Between the end of a galvanised square tube and its aluminium cover there is a fixed gap of 2.4 mm, which has to hold 0.85 bar of vacuum against water, stone slurry and traces of oil. The tube is 70 mm square with 6 mm outer corners and a 3 mm wall; the cover has a spigot 62.5 mm square with 3.5 mm corners, which passes through the gap into the tube. The yearly number is 300.

The gap is fixed, so thickness alone sets the squeeze. Sheet of 3 mm closes by 0.6 mm, a fifth. That presses the rubber into an uneven zinc surface without crushing it.

The outline follows the tube, 70 mm square with 6 mm corners, so nothing sticks out to be caught. The opening matches the spigot at 62.5 mm. The frame is then 3.75 mm wide and covers the whole 3 mm wall, and the spigot keeps it in place during assembly.

I choose NBR because it tolerates oil. It is laser cut from flat sheet: a moulded ring would need a tool, and an O-ring would need a groove in the cover and a machined tube end.

CAD program (FreeCAD, mm):

```python
"""Cap gasket."""

import FreeCAD as App
import Part
from FreeCAD import Vector

BEAM_W = 70
BEAM_R = 6
END_SPIGOT_W = 62.5
END_SPIGOT_R = 3.5
GASKET_T = 3


def rounded_block(width, radius, height):
    block = Part.makeBox(width, width, height, Vector(-width / 2, -width / 2, 0))
    corners = [
        e for e in block.Edges
        if e.BoundBox.ZLength > height / 2
    ]
    return block.makeFillet(radius, corners)


gasket = rounded_block(BEAM_W, BEAM_R, GASKET_T)
gasket = gasket.cut(rounded_block(END_SPIGOT_W, END_SPIGOT_R, GASKET_T))

result = gasket
Part.show(result)
```
